- Two of these tie the front and rear halves of a welded floor stand together. With the inclined conveyor and hopper that it carries, the stand weighs 157 kg when full.
- Each half is a cross member of 50.8 mm square section, its centre 160 mm above the floor. The facing sides of the two are 594 mm apart.
- The pair sits 172 mm either side of the stand's middle, in line with the posts that hold the conveyor.
- Worst load: an operator pushes with 300 N along the conveyor at the upper bolts, 955 mm above the floor. The pair shares it.
- The floor below is swept, and the stand is painted after welding.
- 50 a year.

The vertical load goes down the posts into the feet, so this member mainly keeps the two halves square when somebody pushes.

Taking the push at its worst, with the feet at one end holding all of it and the tube end there bearing all of its side's moment, down to the floor: 150 N × 955 mm = 143 N m. A 50.8 mm square tube with a 3 mm wall has a section modulus of 8,070 mm³, so the stress is 143,000 / 8,070 = 18 MPa. S235 bears many times that.

A smaller tube would therefore be strong enough. I keep 50.8 mm because it meets the cross members flush at top and bottom, which leaves no ledge for dirt once the welds there are filled. The cross members' corners are rounded to 6 mm, so at top and bottom the sawn end stands off them, by 0.8 mm at the inside of the wall and 6 mm at the outside. Those two edges take a groove weld, filled flush, the top one before the post is set on the cross member, as its foot covers that groove; the upright sides take plain fillets. It also lets all the stand's square tube come from one bar size.

The piece is sawn square to 594.2 mm and has no holes. Both ends are closed by the members they are welded to.

CAD program (FreeCAD, mm):

```python
"""Stand long tube, drawn upright: z runs along it from one end, not up from the floor."""

import FreeCAD as App
import Part
from FreeCAD import Vector

TUBE, TUBE_WALL, STAND_X = 50.8, 3, (-2595, -1950)


def rounded_bar(size, radius, length):
    bar = Part.makeBox(size, size, length, Vector(-size / 2, -size / 2, 0))
    corners = [e for e in bar.Edges if abs(e.CenterOfMass.z - length / 2) < 0.001]
    return bar.makeFillet(radius, corners)


def square_tube(size, wall, length):
    outside = rounded_bar(size, 2 * wall, length)
    inside = rounded_bar(size - 2 * wall, wall, length)
    return outside.cut(inside)


result = square_tube(TUBE, TUBE_WALL, STAND_X[1] - STAND_X[0] - TUBE)
Part.show(result)
```
